A mower's electrical box stands open at the top and needs a lid that sheds rain and lifts off without tools. Datum: the top edge of the box's front wall, outer face, at mid-width; x runs rearwards.

- The side walls' outer faces are 624 mm apart. Their top edge is level to x 198, then slopes to the back wall, whose outer face is at x 250 and whose top is 44 mm lower.
- Another cover stands 6 mm ahead of the front wall, on standoffs whose tops are 17.6 mm down.
- A toggle latch on each side wall has a hook 18 mm wide and 4 mm high, at x 135. It pulls down with its underside 28 mm below the datum.
- A marking plate is screwed on top with four M3 screws at x 69 and 175, 137 mm either side of the middle.
- A rail tube crosses above the front wall, its underside 31 mm above the datum. An aerial stands behind the back wall at x 280, 270 mm left of the middle, and its tip is 20 mm below the datum.
- A fan holds slight overpressure inside. 300 a year.

Rain has to drip off outside every wall, so the lid laps all four. It is one blank of 1.5 mm DC01, laser-cut, folded and powder-coated.

The side lips hang 39.5 mm and clear the walls by 2 mm each, room for paint and folding error. They run on beside the slope as flat tongues. The front lip is only 14 mm deep: it fits in the 6 mm gap and ends above the standoffs. The rear slope follows the box and overhangs the back wall by 4 mm, so water falls clear. Air leaking from the seams blows outwards, so no gasket is needed.

Each side lip has a 22 x 6 mm slot. The latch hook enters it and pulls on its lower edge, which draws the lid down on the walls. With the latches open, the lid rises 27 mm and slides off rearwards, under the rail tube and over the aerial with 2 mm to spare at each. Four 4.2 mm holes take self-clinching M3 nuts, since 1.5 mm of sheet is too thin to tap.

The model, in FreeCAD:

```python
"""Lid. It laps all four walls. Here x runs forwards and z up, and the brief's datum lies at (-200, 0, 480)."""

import math
import FreeCAD as App
import Part
from FreeCAD import Vector

SKIN = 1.5
CLINCH = {3: (4.2, 6.3, 1.5), 4: (5.4, 7.9, 2), 6: (8.7, 11, 4)}  # self-clinching nuts: hole, body, height
REAR_X = -200
BOX_TOP = 480
BOX_BACK = -450
BACK_TOP = 436
LID_KNEE, LID_LOW, LID_Y, LID_FRONT, LID_LIP = -400, 442, 315.5, REAR_X + 3, 14
LID_PLATE_X, LID_PLATE = -322, (122, 290)
LATCH = (-335, 428)
LATCH_HOOK = 27
Z = Vector(0, 0, 1)
SIDES = (-1, 1)  # right, left


def corners(half_x, half_y, centre=(0, 0)):
    return [(centre[0] + i * half_x, centre[1] + j * half_y) for i in SIDES for j in SIDES]


def both_halves(points):
    """An outline that is symmetric about its second axis, from its right half."""
    return [*points, *[(-p[0], *p[1:]) for p in reversed(points)]]


def rounded(points):
    """A face through (u, v) or (u, v, corner radius)."""
    spots, turns = [Vector(p[0], p[1], 0) for p in points], []
    for k, point in enumerate(points):
        here, radius = spots[k], point[2] if len(point) > 2 else 0
        if not radius:
            turns.append((here,))
            continue
        back, on = (spots[k - 1] - here).normalize(), (spots[(k + 1) % len(spots)] - here).normalize()
        half = back.getAngle(on) / 2
        reach = radius / math.tan(half)
        middle = here + (back + on).normalize() * (radius / math.sin(half) - radius)
        turns.append((here + back * reach, middle, here + on * reach))
    edges = []
    for a, b in zip(turns, turns[1:] + turns[:1]):
        if len(a) == 3:
            edges.append(Part.Arc(*a).toShape())
        if (a[-1] - b[0]).Length > 1e-6:
            edges.append(Part.makeLine(a[-1], b[0]))
    return Part.Face(Part.Wire(edges))


def folded(points, thickness):
    """The section of a folded sheet: points run along one face, with the metal on their left; a third number is that bend's inside radius."""
    spots = [Vector(p[0], p[1], 0) for p in points]
    lefts = [Z.cross(b - a).normalize() for a, b in zip(spots, spots[1:])]
    near, far = [], []
    for point, spot, before, after in zip(points, spots, lefts[:1] + lefts, lefts + lefts[-1:]):
        other, turn = spot + (before + after) * (thickness / (1 + before.dot(after))), before.cross(after).z
        inside = point[2] if len(point) > 2 else thickness
        radii = (0, 0) if abs(turn) < 1e-9 else (inside + thickness, inside) if turn > 0 else (inside, inside + thickness)
        near.append((spot.x, spot.y, radii[0]))
        far.append((other.x, other.y, radii[1]))
    return rounded(near + far[::-1])


def side_view(y):
    """The plane in which x and z are drawn; it extrudes to the right (-y)."""
    return App.Placement(Vector(0, y, 0), App.Rotation(Vector(1, 0, 0), 90))


def front_view(x):
    """The plane in which y and z are drawn; it extrudes forwards (+x)."""
    return App.Placement(Vector(x, 0, 0), App.Rotation(Vector(1, 1, 1), 120))


def extruded(face, plane, length):
    """The face, drawn in the plane and extruded along its normal."""
    face.Placement = plane
    return face.extrude(plane.Rotation.multVec(Z * length))


LID_PLATE_HOLES = corners(LID_PLATE[0] / 2 - 8, LID_PLATE[1] / 2 - 8, (LID_PLATE_X, 0))
LID_TOP = BOX_TOP + SKIN

back, shoulder = LID_KNEE + 4, LID_TOP - 4 * SKIN

section = folded([(LID_FRONT, LID_TOP - LID_LIP), (LID_FRONT, LID_TOP), (LID_KNEE, LID_TOP), (BOX_BACK - 4, BACK_TOP + 1)], SKIN)
piece = extruded(section, side_view(LID_Y - 2 * SKIN), 2 * (LID_Y - 2 * SKIN))

section = folded(both_halves([(LID_Y, LID_LOW), (LID_Y, LID_TOP)]), SKIN)
added = [extruded(section, front_view(back), LID_FRONT - 3 * SKIN - back)]

for y in (LID_Y, SKIN - LID_Y):  # the side lips run on beside the slope
    lip = rounded([(back, LID_LOW), (back, shoulder), (LID_KNEE - 6, shoulder, 2), (BOX_BACK + 3, LID_LOW, 2)])
    added.append(extruded(lip, side_view(y), SKIN))
piece = piece.multiFuse(added).removeSplitter()

u, v = LATCH[0], LATCH[1] + LATCH_HOOK
slot = rounded([(u - 11, v - 3, 1), (u + 11, v - 3, 1), (u + 11, v + 3, 1), (u - 11, v + 3, 1)])
piece = piece.cut(extruded(slot, side_view(LID_Y), 2 * LID_Y))

for x, y in LID_PLATE_HOLES:
    piece = piece.cut(Part.makeCylinder(CLINCH[3][0] / 2, SKIN, Vector(x, y, LID_TOP - SKIN)))

result = piece
Part.show(result)
```
